The upper arm of a welding robot is hollow and carries the cable harness. Two round openings in its back have to be closed against spatter, and opened now and then to look at the cables.

- Arm's back: flat and 120 mm wide here.
- Openings: 32 mm across, 125 mm apart on the centre line.
- Threads: four M5, 10 mm deep, 52 mm either side of the centre line. Each pair lies 25 mm beyond an opening, so the pairs are 175 mm apart.
- Nothing may stand out past the sides of the arm.
- Knocks from tools and parts; no seal against water is needed.
- 1,500 a year.

One flat plate over both openings is the least there is to make. It needs no bend and no tool, only a laser-cut outline and four 5.5 mm holes.

Spatter and knocks speak for steel. DC01 is the ordinary thin sheet, and it is painted against rust. The arm backs the plate everywhere but over the two 32 mm openings, so strength hardly matters. At 2 mm thick it stays flat between screws 175 mm apart and stands handling.

The plate is 118 mm wide, which leaves 1 mm of the arm's face on each side. It is 205 mm long, so 15 mm of metal lies beyond each pair of screws. The corners are rounded to 5 mm, for hands and for the paint.

CAD program (CadQuery, mm):

```python
"""Harness cover, drawn in its place on the upright arm.

x runs across from the arm's centre line, y out through its back, which lies at 125, and z up from the shoulder's axis. The openings are at z = 245 and 370.
"""

import cadquery as cq

CLEARANCE = {2.5: 2.7, 3: 3.4, 4: 4.5, 5: 5.5, 6: 6.6, 8: 9, 10: 11}
ARM_BACK = 125
HARNESS_COVER_Z, HARNESS_COVER_W, HARNESS_COVER_T = (205, 410), 118, 2

HARNESS_SCREWS = [(x, z) for x in (-52, 52) for z in (HARNESS_COVER_Z[0] + 15, HARNESS_COVER_Z[1] - 15)]

back = cq.Workplane("XZ", origin=(0, ARM_BACK, 0))

cover = (
    back.center(0, sum(HARNESS_COVER_Z) / 2)
    .rect(HARNESS_COVER_W, HARNESS_COVER_Z[1] - HARNESS_COVER_Z[0])
    .extrude(-HARNESS_COVER_T)
    .edges("|Y")
    .fillet(5)
)
screw_holes = (
    cq.Workplane("XZ", origin=(0, ARM_BACK, 0))
    .pushPoints(HARNESS_SCREWS)
    .circle(CLEARANCE[5] / 2)
    .extrude(-HARNESS_COVER_T)
)

result = cover.cut(screw_holes)
```
